- Two of these are the legs of a 16.8 kg drone, one ahead and one behind. Each joins the belly to both skids.
- Datum: aircraft centreline, at the height where the arch is clamped; x across, z up.
- Belly clamps at x = ±40.7, 12 mm wide, for a 14 mm round section.
- Payload hangers, 10 mm wide, clamp round the same section at x = ±91, where it must be level.
- Skid axes at x = ±368, z = −314. Each skid fitting takes a 14 mm end that leans 8° from upright and stops 8 mm short of the skid's axis.
- Level landing at 1.5 m/s with the rotors stopped: nothing may stay bent, and the peak should stay near 7 g.
- No drilled holes, which would start cracks.
- Grass, mud, rain. 200 a year.

The leg has to be a spring. Landing brings ½ × 16.8 × 1.5² = 19 J, and the weight adds about 7 J as it sinks. A tube bent into a wide arch takes that up by flexing, with no joints to wear.

With a 14 × 2.5 mm section each foot yields about 0.14 mm/N. Four feet at 302 N sink 43 mm and store 4 × ½ × 302 × 0.043 = 26 J, which balances. The peak is 1,210 N, or 7.3 g.

At the clamp 302 N works on 328 mm. Over a section modulus of 223 mm³ that is 444 MPa. Only a spring-hard alloy stands this: 7075-T6 yields near 500, while 6061-T6 would stay bent. But tube is only guaranteed to about 455 MPa, and that sets the wall. At 2 mm each foot would take 285 N on a section modulus of 199 mm³. That is 469 MPa, 3% over, and the arch could stay bent after the landing it must stand. The 2.5 mm wall stays 2% under, for 45 g more an arch. The margin is still thin, and a landing on one foot can exceed it.

The middle is straight to x = ±112, past the hangers. A bend of 100 mm radius follows, then a long one of 342 mm. At 100 mm the outer fibre stretches 7%, about all that 7075-T6 bears before it cracks. So the tube is bent while soft, freshly quenched, and aged to T6 afterwards; sharper bends would add risk. White paint finishes it.

The model, in OpenSCAD:

```openscad
// Arch.

$fn = 96;
STEP = 0.5;  // degrees per facet along the bends

ARM_Z = 410;  // above the floor
BACKING_T = 0.61;
WALL = 1.5;
BELLY = -73.5;  // flat keel
FLOOR = BELLY + WALL;
SPACER_L = 3.5;
BACKING_Z = FLOOR - SPACER_L - BACKING_T;
ARCH_D = 14;
ARCH_WALL = 2.5;  // at 2 a hard landing could leave the arch bent
ARCH_TOP = 112;
KNEE_R = 100;
KNEE_ANGLE = 26;
KNEE_RUN = 21;
BOW_R = 342;
BOW_ANGLE = 56;
TEE_D = 18;
TEE_SEAT = 8;
CLAMP_SIZE = [12, 32, 10.5];
CLAMP_GAP = 0.5;
ARCH_Z = BACKING_Z - CLAMP_SIZE[2] - CLAMP_GAP;
LEG_ANGLE = KNEE_ANGLE + BOW_ANGLE;
BOW_DROP = KNEE_R * (1 - cos(KNEE_ANGLE)) + KNEE_RUN * sin(KNEE_ANGLE) + BOW_R * (cos(KNEE_ANGLE) - cos(LEG_ANGLE));
ANKLE = (ARM_Z + ARCH_Z - BOW_DROP - TEE_D / 2) / sin(LEG_ANGLE);

// Points on an arc that starts at p and bends down: [x, z, slope]
function bend(p, r, from, to) = [
    for (a = [from : STEP : to])
        [p[0] + r * (sin(a) - sin(from)), p[1] - r * (cos(from) - cos(a)), a]
];

// The point a straight length l beyond p
function ahead(p, l) = [p[0] + l * cos(p[2]), p[1] - l * sin(p[2]), p[2]];

function reversed(v) = [for (i = [len(v) - 1 : -1 : 0]) v[i]];

// Circle of radius r square to the path at p
function ring(p, r) = [
    for (i = [0 : $fn - 1])
        let (t = 360 * i / $fn)
            [p[0] + r * cos(t) * sin(p[2]), r * sin(t), p[1] + r * cos(t) * cos(p[2])]
];

knee = bend([ARCH_TOP, 0], KNEE_R, 0, KNEE_ANGLE);
bow = bend(ahead(knee[len(knee) - 1], KNEE_RUN), BOW_R, KNEE_ANGLE, LEG_ANGLE);
leg = concat(knee, bow, [ahead(bow[len(bow) - 1], ANKLE - TEE_SEAT)]);
spine = concat([for (p = reversed(leg)) [-p[0], p[1], -p[2]]], leg);

// Skin of a tube: out along the path on the outside, back through the bore
module tube(path, d, wall) {
    rings = concat(
        [for (p = path) ring(p, d / 2)],
        [for (p = reversed(path)) ring(p, d / 2 - wall)]
    );
    n = len(rings);
    polyhedron(
        points = [for (r = rings) for (p = r) p],
        faces = [
            for (k = [0 : n - 1])
                for (i = [0 : $fn - 1])
                    let (a = k * $fn, b = (k + 1) % n * $fn, j = (i + 1) % $fn)
                        [a + i, a + j, b + j, b + i]
        ],
        convexity = 6
    );
}

tube(spine, ARCH_D, ARCH_WALL);
```
